- A soft pad between a metal clamp jaw and a leather steering wheel rim, 30 to 40 mm thick.
- Three identical pads serve each clamp: one on each of two upright faces, one on a sloping rest.
- All three faces are flat and 35 mm wide. The rest is the shortest: 12.9 mm of flat between an inside corner radius and its tip.
- The metal must stay off the leather, and the pad must leave no marks.
- Each clamp passes 43 N along the rim, shared by the two upright pads.
- Cabin air, hand grease, frequent clamping.
- 360 a year.

One size has to fit all three faces, so the shortest decides: 12 mm of length fits the rest's 12.9 mm of flat. Across the jaw the pad is 28 mm, which leaves 3.5 mm of metal on each side to place it by.

NBR grips leather and withstands grease. Ordinary black NBR can stain leather, though, so the sheet must be of a light-coloured, non-staining grade. The load is small: 43 N over two pads of 12 × 28 mm is about 0.06 MPa of shear in the rubber and its glue. The thickness of 2.5 mm lets the flat pad take some of the rim's curve while it holds the metal off.

The pads are cut by laser from sheet, washed and glued on. The washing takes off the soot that the laser leaves on the edges, which would mark the leather. For 360 a year this needs no cutting die. The corners are rounded to 2 mm, because a sharp corner is the first to peel.

CAD program (OpenSCAD, mm):

```openscad
// Liner.

$fn = 96;

LINER_W = 28;
LINER_L = 12;
LINER_T = 2.5;

module rounded(length, width, r) {
    offset(r = r)
        square([length - 2 * r, width - 2 * r], center = true);
}

linear_extrude(height = LINER_T)
    rounded(LINER_L, LINER_W, 2);
```
